A robot's operating console stands off its front wall, and the gun's cable is wound round what joins the two. Design that joining piece. Datum: the console's middle; depth runs forward from the wall.

- Rear: a steel box face at depth 25, 400 wide and from 334 below the middle to 349 above it, with a window 310 x 580 centred 5 below the middle, which the piece must enclose.
- Front, upper part: a steel frame at depth 148, 352 wide, from 96 below the middle upward.
- Front, lower part: a second frame at depth 73, 352 wide, its top edge 137 below the middle. A sloping plate closes the step between them.
- Cable: 42 across in its wrap, 10.5 kg. It hangs over the top and must not kink.
- Leads to screen and sockets pass through the inside.
- A separate plate, 60 wide, can close a gap in the underside.
- Outdoor use; 200 a year.

A closed tube does all of it: it joins front to back, shields the leads and gives the cable a smooth saddle. I make it from one strip of 2 mm DC01 steel, laser cut and then rolled and bent, since both frames have to be welded on. Bare DC01 rusts outdoors, so it is painted after that.

It is 344 wide, so each frame stands 4 mm proud for its weld, and the 340 inside clears the rear window. The underside lies 329 below the middle. The top is an arch with an inside radius of 300 between shoulders of 45, so the cable never lies on an edge. The arch turns it by only 22° to each side, though; from there its own stiffness must bow it clear of the shoulders. Drawn tight, it would bend to a radius of 47 there, little more than its own width, and could kink. So the turns must hang loose, and are lifted off before anyone pulls on the gun.

The strip's ends face each other in the underside, 20 apart. There the seam is sheltered, and the closing plate covers it.

The front edge follows the step. It is 123 deep above, slopes back between 94 and 137 below the middle, and is 48 deep at the foot.

The model, in FreeCAD:

```python
"""Console neck. z = 0 is the console's middle; the wall stands at y = 0, and depth runs toward -y."""

import math
import FreeCAD as App
import Part
from FreeCAD import Vector

SHEET = 2
SHELL_W = 402
SHELL_H = 722
SHELL_DEPTH = 155
SHELL_T = 3
BAY_Y = -80
BAY_Z = -243
NECK_HALF, NECK_FOOT, NECK_SHOULDER, NECK_PEAK, NECK_GAP = 172, -329, 296, 366, 10
BACK_DEPTH = 25
FRAME_T = 4
BAY_FRAME_H = 212
NECK_STEP = [(SHELL_T + FRAME_T - SHELL_DEPTH, -94), (BAY_Y + SHELL_T, BAY_Z + BAY_FRAME_H / 2)]  # y and z, from the upper front frame down to the lower one


def outline(corners):
    """A face through corners (u, v) or (u, v, radius)."""
    points, ends, edges = [Vector(c[0], c[1], 0) for c in corners], [], []
    for k, (corner, p) in enumerate(zip(corners, points)):
        r = corner[2] if len(corner) > 2 else 0
        if not r:
            ends.append((p, None, p))
            continue
        a, b = (points[k - 1] - p).normalize(), (points[(k + 1) % len(points)] - p).normalize()
        half = math.acos(max(-1, min(1, a.dot(b)))) / 2
        ends.append((p + a * (r / math.tan(half)), p + (a + b).normalize() * (r / math.sin(half) - r), p + b * (r / math.tan(half))))
    for (start, middle, end), following in zip(ends, ends[1:] + ends[:1]):
        if middle is not None:
            edges.append(Part.Arc(start, middle, end).toShape())
        if (following[0] - end).Length > 1e-6:
            edges.append(Part.LineSegment(end, following[0]).toShape())
    return Part.Face(Part.Wire(edges))


def folded(line, t):
    """The section of a bent sheet. One face runs through line, the metal lies to its left; a corner's third number is its inside radius, else t."""
    points = [Vector(c[0], c[1], 0) for c in line]
    ways = [(b - a).normalize() for a, b in zip(points, points[1:])]
    near, far = [], []
    for k, (corner, p) in enumerate(zip(line, points)):
        a, b = ways[max(k - 1, 0)], ways[min(k, len(ways) - 1)]
        q = p + Vector(-a.y - b.y, a.x + b.x, 0) * (t / (1 + a.dot(b)))
        r, turn = corner[2] if len(corner) > 2 else t, a.cross(b).z
        radii = (0, 0) if abs(turn) < 1e-9 else (r + t, r) if turn > 0 else (r, r + t)
        near.append((p.x, p.y, radii[0]))
        far.append((q.x, q.y, radii[1]))
    return outline(near + far[::-1])


def prism(face, axis, a, b):
    """Extrudes a face from a to b along an axis; it is drawn in y, z for X and in x, z for Y."""
    way, turn = {
        "X": (Vector(1, 0, 0), App.Rotation(Vector(1, 1, 1), 120)),
        "Y": (Vector(0, 1, 0), App.Rotation(Vector(1, 0, 0), 90)),
    }[axis]
    face.Placement = App.Placement(way * a, turn)
    return face.extrude(way * (b - a))


upper, lower = SHELL_T + FRAME_T - SHELL_DEPTH, BAY_Y + SHELL_T + FRAME_T
half = [(NECK_HALF, NECK_FOOT, 20), (NECK_HALF, NECK_SHOULDER, 45)]
neck = prism(folded([(NECK_GAP, NECK_FOOT), *half, (0, NECK_PEAK, 300), *((-x, z, r) for x, z, r in half[::-1]), (-NECK_GAP, NECK_FOOT)], SHEET), "Y", upper, -BACK_DEPTH)
neck = neck.cut(prism(outline([*NECK_STEP, (lower, NECK_STEP[1][1]), (lower, -SHELL_H), (upper, -SHELL_H)]), "X", -SHELL_W, SHELL_W))

result = neck
Part.show(result)
```
